Purpose: hold a board lens and an image sensor in line behind a satellite's front plate, and keep stray light out. Depths run inward from the plate's inner face, on the lens axis.
- Plate: 28 mm opening, four M2.5 screws on 32 x 24 mm.
- Lens: M12 x 0.5 thread, 7 mm long; head 23.5 mm across, 9 mm long. It focuses 4 mm behind its thread, must adjust by 1 mm either way, and must then be locked from above.
- Camera board: 26 mm square, four M2 screws on 20 x 20 mm; its sensor, 7.6 mm square and centred, stands 1 mm proud.
- The lens must lie wholly behind the plate.
- Room: 15 mm above the axis, 16 mm below.
- 14 N at launch. Two a year.

Focus sets the depth. With the lens head 3 mm behind the plate's inner face, its thread starts at 12 mm and ends at 19. Focus falls at 23, and the sensor is 1 mm high, so the board seats at 24 mm.

The front 13 mm is a 26 mm bore. It clears the lens head, leaves 1 mm under it for focusing, and acts as a hood. The remaining 11 mm carries the M12 thread. An M2.5 set screw from above locks the lens at 16.5 mm depth.

The block is 38 x 29 mm: wide enough for the plate screws, and 14.5 mm either side of the axis, inside the room given. It is milled from 6061-T6. Bore, lens thread and plate face are cut in one set-up, so the lens looks out square. Black anodising cuts reflections.

CAD program (build123d, mm):

```python
"""Camera holder.

The origin is on the lens axis, in the plate's inner face. z points out through the plate, so depths are negative.
y is up in the satellite: UP and DOWN here mean toward the plate and away from it, and REAR means above.
"""

import math
from typing import NamedTuple
from build123d import *

REAR = (0, 1, 0)
UP = (0, 0, 1)
DOWN = (0, 0, -1)
BOTH = (1, -1)
CORNERS = [(a, b) for a in BOTH for b in BOTH]
M1_6, M2, M2_5, M12 = 1.6, 2, 2.5, 12
PITCH = {M1_6: 0.35, M2: 0.4, M2_5: 0.45, M12: 0.5}
LEAD_IN = 0.3
CAMERA_SCREWS = (32, 24)
LOCK_DEPTH = 16.5
CAMERA_HOLDER = (38, 29, 24)
HOOD_BORE = 26
HOOD_DEPTH = 13
MODULE_SCREWS = 20


class Holes(NamedTuple):
    """Like holes in one face. kind: drill, flat (flat floor), ream or tap; depth: of the full size or the thread."""

    kind: str
    d: float
    depth: float
    out: tuple
    mouths: list
    through: bool = True
    chamfer: float = 0.2

    def over(self, lift=0):
        """A place on each mouth, lifted by what the screw clamps."""
        return [Plane(Vector(mouth) + Vector(self.out) * lift, z_dir=self.out).location for mouth in self.mouths]


def cut_holes(table):
    for row in table.values():
        r = row.d / 2
        half = [(0, 0), (r + row.chamfer, 0), *[(r, -row.chamfer)] * bool(row.chamfer), (r, -row.depth)]
        if row.kind == "tap" and not row.through:  # drilled three pitches deeper than the thread
            r -= PITCH[row.d] / 2
            half += [(r, -row.depth), (r, -row.depth - 3 * PITCH[row.d])]
        point = 0 if row.through or row.kind in ("flat", "ream") else r / math.tan(math.radians(70))
        with Locations(*row.over()):
            add(turned([*half, (0, half[-1][1] - point)]), mode=Mode.SUBTRACT)


def turned(half):
    """A body turned about z from (radius, z) corners."""
    return Solid.revolve(Face(Wire.make_polygon([(r, 0, z) for r, z in half])), 360, Axis.Z)


def grid(size, centre=(0, 0)):
    return [(centre[0] + a * size[0] / 2, centre[1] + b * size[1] / 2) for a, b in CORNERS]


def at_z(z, places):
    return [(x, y, z) for x, y in places]


CAMERA_HOLES = {
    "plate threads": Holes("tap", M2_5, 5, UP, at_z(0, grid(CAMERA_SCREWS)), False),
    "lens thread": Holes("tap", M12, CAMERA_HOLDER[2] - HOOD_DEPTH, UP, [(0, 0, -HOOD_DEPTH)], chamfer=LEAD_IN),
    "focus lock": Holes("tap", M2_5, CAMERA_HOLDER[1] / 2 - M12 / 2 + 0.5, REAR, [(0, CAMERA_HOLDER[1] / 2, -LOCK_DEPTH)]),
    "module threads": Holes("tap", M2, 4.3, DOWN, at_z(-CAMERA_HOLDER[2], grid((MODULE_SCREWS,) * 2)), False),
}

with BuildPart() as holder:
    with BuildSketch():
        RectangleRounded(*CAMERA_HOLDER[:2], 2)
    extrude(amount=-CAMERA_HOLDER[2])
    Hole(HOOD_BORE / 2, HOOD_DEPTH)
    chamfer(holder.edges().filter_by(GeomType.CIRCLE).group_by(Axis.Z)[-1].sort_by(SortBy.RADIUS)[-1], LEAD_IN)
    cut_holes(CAMERA_HOLES)

result = holder.part
```
